On a gourd flute each drone pipe hangs beside the melody pipe and must not spread or turn. A round rod, 3.8 mm thick, sticks 19.5 mm out of the drone's foot, parallel to the melody pipe and 14.2 mm from its axis; its last 3.5 mm taper to 0.8 mm. This part sits on the melody pipe, a bamboo tube 21 mm outside with a 4.5 mm wall whose bore must stay clear, and guides that rod. The rod slides in from above every time the pipes are put together, arriving up to 2 mm off line, and may then push 10 N sideways in any direction. Below the drone's foot there are 45 mm of free length. Two go on each instrument, 24,000 a year.

It is an ABS moulding, a 10 mm cylinder 23 mm high, hollowed on one side to a 21 mm saddle. Its top is meant to sit 9.5 mm below the drone's foot, so the rod enters by 10 mm.

The channel is 4.2 mm wide at the top and narrows by 0.6° draft. The rod's full thickness keeps about 0.3 mm of play at its deepest. A funnel opens the mouth to 5.8 mm, which catches the 0.8 mm tip up to 2.5 mm off line.

Glue holds the saddle, and one 1.6 x 6 mm screw backs it up. With 10 N near the top, tilting about the lower edge, the screw sees 10 x 21.8 / 11.5 = 19 N. It sits at mid-height, under the rod's tip, with its head on a flat in the channel. A 3.4 mm hole in the outer side admits the screw and driver. Its point stops 0.2 mm short of the pipe's bore.

The model, in CadQuery:

```python
"""Tail block; the tail is the drone's rod.

The origin is the middle of the 10 mm cylinder, 13 mm from the melody pipe's axis, which lies toward -x; z points up to the drone's foot.
"""

import math
import cadquery as cq

DRAFT = 0.6
MAIN_D = 21
TAIL_X = 14.2
TAIL_D = 3.8
TAIL_PLAY = 0.4
BLOCK_D, BLOCK_H, BLOCK_X, BLOCK_R = 10, 23, 13, 0.5
CHANNEL_D, CHANNEL_LEAD = TAIL_D + TAIL_PLAY, 0.8
SCREW_HOLE = 1.8
SCREW_ACCESS = 3.4


def channel_outline(z, inset):
    """The channel's round outline with its flat, at height z and drawn in by inset."""
    r = CHANNEL_D / 2 - inset
    w = SCREW_ACCESS / 2 - inset
    x = -math.sqrt(r**2 - w**2)
    return (
        cq.Workplane("XY", origin=(TAIL_X - BLOCK_X, 0, z))
        .moveTo(x, w)
        .lineTo(-r, w)
        .lineTo(-r, -w)
        .lineTo(x, -w)
        .threePointArc((r, 0), (x, w))
        .close()
        .val()
    )


def tail_channel():
    """The way through a block: round, with a flat for the screw's head and a funnel where the tail enters."""
    top = channel_outline(BLOCK_H / 2, 0)
    bottom = channel_outline(-BLOCK_H / 2, BLOCK_H * math.tan(math.radians(DRAFT)))
    channel = cq.Workplane(obj=cq.Solid.makeLoft([top, bottom], True))
    funnel = cq.Solid.makeCone(
        CHANNEL_D / 2 - CHANNEL_LEAD,
        CHANNEL_D / 2 + CHANNEL_LEAD,
        3 * CHANNEL_LEAD,
        pnt=cq.Vector(TAIL_X - BLOCK_X, 0, BLOCK_H / 2 - 3 * CHANNEL_LEAD),
    )
    return channel.union(cq.Workplane(obj=funnel))


block = (
    cq.Workplane("XY")
    .circle(BLOCK_D / 2)
    .extrude(BLOCK_H / 2, both=True)
    .edges("%CIRCLE and (>Z or <Z)")
    .fillet(BLOCK_R)
)
tube = cq.Workplane("XY").center(-BLOCK_X, 0).circle(MAIN_D / 2).extrude(BLOCK_H, both=True)
screw_access = (
    cq.Workplane("YZ", origin=(TAIL_X - BLOCK_X, 0, 0))
    .circle(SCREW_ACCESS / 2)
    .extrude(BLOCK_D)
)
screw_hole = cq.Workplane("YZ").circle(SCREW_HOLE / 2).extrude(-BLOCK_D / 2)

result = block.cut(tube).cut(tail_channel()).cut(screw_access).cut(screw_hole)
```
